This is one half of the soft outer body of a dinosaur's tail tip; a mirrored half is glued to it on the middle plane. From the tip's hinge, x backward and z up, the tail should curve up to a fine point near x = 1,025, z = 1,075. A 20 mm steel tube carries it in the middle plane, through (62, 22), (457, 706), (645, 910) and (830, 1,003), with bends of 200 mm radius. At the hinge the skin turns about 15° each way inside a round seat of 141 mm radius, with at least 15 mm left for a flexible cover. Hinge parts there reach 77 mm from the axis. Forty a year, outdoors, under a painted hide.

Soft foam keeps a tail held out on one thin tube light, and it gives when knocked. At 40 a year a reusable two-part mould pays. The joint with the other half is flat, and the outside leaves it almost square with a little draft, so the half lifts out sideways.

The hinge end is a ball of about 125 mm radius, which leaves 16 mm to the seat. From there the half width shrinks from 125 mm to 4 mm at the point.

Round the hinge the piece is a shell 18 mm thick. Its hollow is 107 mm to the side, clear of the hinge parts. The hollow ends about 610 mm above the hinge, where the tail is 136 mm wide. Beyond that the foam is solid and grips the tube over nearly 0.6 m, which is where the glue holds.

Each half has half of a 20.2 mm channel for the tube. The last 200 mm has no steel in it, so the point can bend.

CAD program (CadQuery, mm):

```python
"""Right tail tip skin."""

import math
import cadquery as cq

SKIN_WALL = 18
TIP_ROWS = [
    (-105, 68, -3, -125, 109, 2), (-84, 94, 31, -121, 121, 2), (-59, 110, 59, -110, 125, 2),
    (-12, 140, 122, -62, 116, 2), (36, 208, 205, 15, 114, 2), (50, 228, 228, 45, 111, 2),
    (200, 440, 370, 325, 86, 2), (335, 660, 465, 560, 68, 2),
    (480, 840, 575, 745, 56, 2), (630, 960, 692, 870, 46, 2), (790, 1030, 825, 960, 35, 2),
    (940, 1072, 955, 1026, 23, 2), (1010, 1084, 1016, 1058, 13, 2), (1024, 1078, 1026, 1070, 4, 2)]
SPINE_FROM, SPINE_RISE = (62, 22), 60
SPINE_D, SPINE_RADIUS = 20, 200
SPINE_POINTS = [
    cq.Vector(SPINE_FROM[0], 0, SPINE_FROM[1]),
    cq.Vector(SPINE_FROM[0] + 790 * math.cos(math.radians(SPINE_RISE)), 0, SPINE_FROM[1] + 790 * math.sin(math.radians(SPINE_RISE))),
    cq.Vector(645, 0, 910), cq.Vector(830, 0, 1003)]
HOOP_FLATS = 24
LOFT_STEPS = 12  # steps of the loft in each span of the body


def pairs(items):
    return list(zip(items, items[1:]))


def stations(rows, step):
    """Sections on curves through the rows that never overshoot them, each with its distance along the body."""
    gaps = [max(math.dist(a[:2], b[:2]), math.dist(a[2:4], b[2:4]), abs(a[4] - b[4])) for a, b in pairs(rows)]
    rates = [[(v - u) / h for u, v in zip(a, b)] for (a, b), h in zip(pairs(rows), gaps)]
    slopes = [rates[0], *([2 * p * q / (p + q) if p * q > 0 else 0 for p, q in zip(a, b)] for a, b in pairs(rates)), rates[-1]]
    out = []
    for k, h in enumerate(gaps):
        count = max(round(h / step), 1)
        for i in range(count):
            t = i / count
            row = [(1 + 2 * t) * (1 - t) ** 2 * a + t * (1 - t) ** 2 * h * p + t * t * (3 - 2 * t) * b + t * t * (t - 1) * h * q
                   for a, b, p, q in zip(rows[k], rows[k + 1], slopes[k], slopes[k + 1])]
            out.append((sum(gaps[:k]) + t * h, row))
    return [*out, (sum(gaps), rows[-1])]


def on_section(row, angle, inset=0):
    """The point of a row at an angle from its upper edge, inset from the surface."""
    a, b, full = cq.Vector(row[0], 0, row[1]), cq.Vector(row[2], 0, row[3]), row[5]
    c, s = math.cos(math.radians(angle)), round(math.sin(math.radians(angle)), 12)
    r = (abs(c) ** full + abs(s) ** full) ** (-1 / full)
    p = (a + b) * 0.5 + (a - b).normalized() * (((a - b).Length / 2 - inset) * c * r)
    return cq.Vector(p.x, (row[4] - inset) * s * r, p.z)


def spans(points, marks, square=False):
    """The cubic spans of a smooth curve through points; square: it leaves the XZ plane at right angles."""
    near = [(max(k - 1, 0), min(k + 1, len(points) - 1)) for k in range(len(points))]
    ways = [(points[j] - points[i]) * (1 / (marks[j] - marks[i])) for i, j in near]
    if square:
        ways[0], ways[-1] = (cq.Vector(w.x / 5, w.y, w.z / 5) for w in (ways[0], ways[-1]))  # the fifth leaves draft
    thirds = [(b - a) / 3 for a, b in pairs(marks)]
    return [[points[k], points[k] + ways[k] * h, points[k + 1] - ways[k + 1] * h, points[k + 1]] for k, h in enumerate(thirds)]


def on_span(span, t):
    """The point of a cubic span at t from 0 to 1."""
    a, b, c, d = span
    return a * (1 - t) ** 3 + b * (3 * t * (1 - t) ** 2) + c * (3 * t * t * (1 - t)) + d * t ** 3


def closed(faces):
    return cq.Solid.makeSolid(cq.Shell.makeShell(faces))


def flat(edges):
    return cq.Face.makeFromWires(cq.Wire.assembleEdges(edges))


def flesh(rows, step=120, around=6):
    """A smooth solid lofted through the sections of the body, on the right of the XZ plane."""
    found = stations(rows, step)
    marks = [mark for mark, _ in found]
    sections = [[on_section(row, -180 * k / around) for k in range(around + 1)] for _, row in found]
    curves = [spans(s, range(len(s)), True) for s in sections]
    strips = [[spans([c[j][k] for c in curves], marks) for k in range(4)] for j in range(around)]

    faces, rim = [], []
    for i in range(len(marks) - 1):
        wires = []
        for n in range(LOFT_STEPS + 1):
            t = n / LOFT_STEPS
            arcs = [[on_span(line[i], t) for line in strip] for strip in strips]
            chord = cq.Edge.makeLine(arcs[-1][-1], arcs[0][0])
            wires.append(cq.Wire.assembleEdges([cq.Edge.makeBezier(arc) for arc in arcs] + [chord]))
        # only the outer skin of each span, without its ends and its side on the XZ plane
        skin = [f for f in cq.Solid.makeLoft(wires).Faces() if f.geomType() != "PLANE" and f.Center().y < -0.01]
        faces += skin
        rim += [e for f in skin for e in f.Edges() if abs(e.Center().y) < 1e-5]  # the upper and the lower edge

    chords = [cq.Edge.makeLine(s[0], s[-1]) for s in (sections[0], sections[-1])]
    for curve, chord in zip((curves[0], curves[-1]), chords):
        faces.append(flat([cq.Edge.makeBezier(span) for span in curve] + [chord]))
    faces.append(flat(rim + chords))
    return closed(faces)


def faceted(rings):
    """A solid of flat facets through closed rings of points."""
    polygons = [rings[0], rings[-1]]
    for a, b in pairs(rings):
        for k in range(len(a)):
            polygons += [(a[k - 1], a[k], b[k]), (a[k - 1], b[k], b[k - 1])]
    return closed([cq.Face.makeFromWires(cq.Wire.makePolygon(points, close=True)) for points in polygons])


def ring(row, inset):
    return [on_section(row, (k + 0.5) * 360 / HOOP_FLATS, inset) for k in range(HOOP_FLATS)]


def room(rows, wall=SKIN_WALL, past=2):
    """The hollow inside a section of the body, running out past both ends."""
    rings = [ring(row, wall) for row in rows]
    for end, next_in in ((0, 1), (-1, -2)):
        way = (sum(rings[end], cq.Vector()) - sum(rings[next_in], cq.Vector())).normalized()
        rings[end] = [p + way * past for p in rings[end]]
    return faceted(rings)


def swept(points, radius, d):
    """A round bar along a path with rounded bends."""
    path = cq.Wire.makePolygon(points).fillet(radius)
    start = cq.Plane(origin=points[0], xDir=(0, 1, 0), normal=points[1] - points[0])
    return cq.Workplane(start).circle(d / 2).sweep(path)


result = (
    cq.Workplane(obj=flesh(TIP_ROWS))
    .cut(cq.Workplane(obj=room(TIP_ROWS[:8])))
    .cut(swept(SPINE_POINTS, SPINE_RADIUS, SPINE_D + 0.2))
)
```
